The lid closes a drone's battery, and the battery hangs from it as it slides in under the aircraft.

Datum: the lid's top face, x across, y aft from the aircraft's centre.

- Case below: 94 mm wide, y = -38 to 111. M3 inserts at x = ±14 and ±40, in rows at y = -33.5 and 112; the rear row sits in two bars behind the case, which reach y = 116.
- Acetal rail above, 0.1 mm clear, y = -34 to 94. Two dovetail grooves at x = ±21 are 8.3 mm wide at the mouth, 4.2 mm deep, with 60 degree flanks. The battery enters from behind.
- A pull pin at y = 118 locks it to the aircraft. It screws into a brass insert, 7 mm across and 6 mm long.
- Behind the rail there is 7.1 mm of height above the lid, but only 3.45 mm under a screw head at x = 0, y = 134, which the lid's tail passes as the battery slides in and out.
- Load: 65 N downward. It is slid by hand, in dust and rain, without grease.
- 120 a year.

The lid is a bearing as much as a cover. Acetal slides dry on the acetal rail and hardly swells in rain, so it is milled from acetal plate, runners upward, then faced to thickness.

The two runners are part of the lid, so no screws can work loose between them. Each is 8 mm wide at its root and 4 mm high, which leaves about 0.1 mm a side and 0.3 mm above. They are 116 mm long and keep the battery straight. The 65 N over their roots is under 0.1 MPa. Rounded ends help them find the grooves.

The plate is 3 mm thick and covers the case. It ends at y = 116, far enough back to take the rear row of screws. All eight screws are countersunk; the front row passes only 0.1 mm under the rail.

At y = 118 a rounded tongue carries the pull pin. A boss there rises 3 mm, so the 6 mm insert is held over its full length and still clears the aircraft, by 0.45 mm at the screw head behind it. Three shallow recesses lie across the middle.

CAD program (CadQuery, mm):

```python
"""Battery lid. Its top face, under the runners, is z = 0."""

import math
import cadquery as cq

M3_CLEAR = 3.4
M3_SINK = 6.8
RUNNER_X = 21
RUNNER_W = 8
RUNNER_H = 4
RUNNER_Y = (-25, 92)
DOVETAIL = 60
LID_T = 3
LID_RECESS, LID_RECESS_X, LID_TAIL, LID_BAR = (7, 1.5), (-40, 0, 40), 116, 8
PACK_W = 94
PACK_Y = (-38, 111)
PACK_MID = sum(PACK_Y) / 2
LID_SCREWS = [(x, y) for y in (PACK_Y[0] + 4.5, LID_TAIL - LID_BAR / 2) for x in (-40, -14, 14, 40)]
FLIGHT_Y = 118
PLUNGER_INSERT = 7
PLUNGER_BOSS = 3
SIDES = (-1, 1)  # starboard, port


def dovetail(x, z, width, height):
    flare = height / math.tan(math.radians(DOVETAIL))
    return [(x - width / 2, z), (x + width / 2, z), (x + width / 2 + flare, z + height), (x - width / 2 - flare, z + height)]


plate = (
    cq.Workplane("XY")
    .box(PACK_W, LID_TAIL - PACK_Y[0], LID_T, centered=(True, True, False))
    .edges("|Z")
    .fillet(2)
    .translate((0, (PACK_Y[0] + LID_TAIL) / 2, -LID_T))
)

# the round tab for the plunger, blended into the tail edge
tab_r = PLUNGER_INSERT + 0.5
blend_r = 3.5
blend_dy = LID_TAIL + blend_r - FLIGHT_Y
blend_x = math.sqrt((tab_r + blend_r) ** 2 - blend_dy**2)
touch_x = blend_x * tab_r / (tab_r + blend_r)
touch_y = FLIGHT_Y + blend_dy * tab_r / (tab_r + blend_r)
tab = (
    cq.Workplane("XY")
    .moveTo(-blend_x - 2, LID_TAIL - 5)
    .lineTo(-blend_x - 2, LID_TAIL)
    .lineTo(-blend_x, LID_TAIL)
    .tangentArcPoint((-touch_x, touch_y), relative=False)
    .threePointArc((0, FLIGHT_Y + tab_r), (touch_x, touch_y))
    .tangentArcPoint((blend_x, LID_TAIL), relative=False)
    .lineTo(blend_x + 2, LID_TAIL)
    .lineTo(blend_x + 2, LID_TAIL - 5)
    .close()
    .extrude(-LID_T)
)
lid = plate.union(tab)

# the runners' round ends lead into the grooves
for side in SIDES:
    ends = (
        cq.Workplane("XY")
        .center(side * RUNNER_X, sum(RUNNER_Y) / 2)
        .slot2D(RUNNER_Y[1] - RUNNER_Y[0] - 1, RUNNER_W + 6, 90)
        .extrude(RUNNER_H)
    )
    runner = (
        cq.Workplane("XZ", origin=(0, RUNNER_Y[1], 0))
        .polyline(dovetail(side * RUNNER_X, 0, RUNNER_W, RUNNER_H))
        .close()
        .extrude(RUNNER_Y[1] - RUNNER_Y[0])
        .intersect(ends)
    )
    lid = lid.union(runner)

boss = (
    cq.Workplane("XY", origin=(0, FLIGHT_Y, 0))
    .circle(PLUNGER_INSERT)
    .circle(PLUNGER_INSERT / 2)
    .extrude(PLUNGER_BOSS)
)

result = (
    lid.copyWorkplane(cq.Workplane("XY"))
    .pushPoints([(x, PACK_MID) for x in LID_RECESS_X])
    .hole(LID_RECESS[0], LID_RECESS[1])
    .pushPoints(LID_SCREWS)
    .cskHole(M3_CLEAR, M3_SINK, 90)
    .pushPoints([(0, FLIGHT_Y)])
    .hole(PLUNGER_INSERT)
    .union(boss)
)
```
